This piece carries the handwheel shaft of a milling head's depth feed on the front of a cast-iron box, and gives the mark against which the dial is read.

Datum is the box's front face, plus the shaft's axis.
- The box has a 56 mm bore and three M6 threads on an 80 mm circle, one at the top, in a 9 mm wall.
- The shaft runs in a bronze bush, 22 mm outside and 21 mm long, with a 30 x 2 mm flange at its rear end. A gear with a 36 mm hub bears on that flange, 3 mm in front of the datum.
- The dial, 98 mm across, turns from 10.5 mm forward. Inside it a 35 mm bore is free up to 26.1 mm, where its shoulder takes inward pushes on the wheel.

A forced wheel, 25 N m, puts 25 / 0.0215 = 1.2 kN across the shaft at the gear's teeth, 15 mm behind the datum. Dry workshop, 60 a year.

The gear meshes well only if its shaft stands true to the box, so the spigot and the bush's bore are turned in one chucking. The spigot is 55.95 mm across and enters the box by 4 mm.

A neck 34 mm across reaches 26 mm forward and holds the bush over its full 21 mm, with a 6 mm wall round it. Its end also stops the dial's shoulder after 0.1 mm, so a push on the wheel can't drive the gear deeper into mesh. At the back a 44 mm recess takes the bush's flange and leaves 4 mm round the gear's hub.

The plate is 10 mm thick. Its three screw heads are sunk 0.5 mm below the surface, because the dial turns right over them. At 104 mm across, the plate stands 3 mm out past the dial, and a line 1 mm wide and 0.4 mm deep at the top of its rim is the index.

C45 is turned, drilled on the mill and blackened.

CAD program (CadQuery, mm):

```python
"""Wheel flange."""

import cadquery as cq

CLEARANCE = {3: 3.4, 5: 5.5, 6: 6.6, 8: 9, 12: 13.5}
COUNTERBORE = {5: (10, 5.5), 6: (11, 6.5), 8: (15, 9), 12: (20, 13)}
RUNNING = 0.05  # off the spigot, so that it enters the box's bore
FLANGE_D, FLANGE_THICK, INDEX_LINE = 104, 10, (1, 0.4)
FLANGE_SPIGOT, FLANGE_NECK = 56, 26
FLANGE_SCREWS = (80, 3, 90)  # bolt circle diameter, count, start angle
FLANGE_NECK_D = 34
FLANGE_RECESS_D = 44
BUSH_D = 22
BUSH_SEAT = 5
START = -4  # face of the spigot
EDGE = 0.5  # breaks the outer corners

spigot_r = (FLANGE_SPIGOT - RUNNING) / 2
flange_r = FLANGE_D / 2
neck_r = FLANGE_NECK_D / 2
recess_r = FLANGE_RECESS_D / 2
bush_r = BUSH_D / 2

# Half section, up the outside and back down the bore
section = [
    (spigot_r - EDGE, START),
    (spigot_r, START + EDGE),
    (spigot_r, 0),
    (flange_r - EDGE, 0),
    (flange_r, EDGE),
    (flange_r, FLANGE_THICK - EDGE),
    (flange_r - EDGE, FLANGE_THICK),
    (neck_r, FLANGE_THICK),
    (neck_r, FLANGE_NECK - EDGE),
    (neck_r - EDGE, FLANGE_NECK),
    (bush_r + EDGE, FLANGE_NECK),
    (bush_r, FLANGE_NECK - EDGE),
    (bush_r, BUSH_SEAT + EDGE),
    (bush_r + EDGE, BUSH_SEAT),
    (recess_r, BUSH_SEAT),
    (recess_r, START + EDGE),
    (recess_r + EDGE, START),
]

flange = cq.Workplane("XZ").polyline(section).close().revolve(360, (0, 0, 0), (0, 1, 0))

screws_d, screws_count, screws_start = FLANGE_SCREWS
flange = (
    flange.copyWorkplane(cq.Workplane("XY", origin=(0, 0, FLANGE_THICK)))
    .polarArray(screws_d / 2, screws_start, 360, screws_count)
    .cboreHole(CLEARANCE[6], *COUNTERBORE[6], depth=FLANGE_THICK)
)

# index for the dial
index = cq.Workplane("XY", origin=(0, FLANGE_D / 2, FLANGE_THICK / 2)).box(
    INDEX_LINE[0], 2 * INDEX_LINE[1], FLANGE_THICK
)

result = flange.cut(index)
```
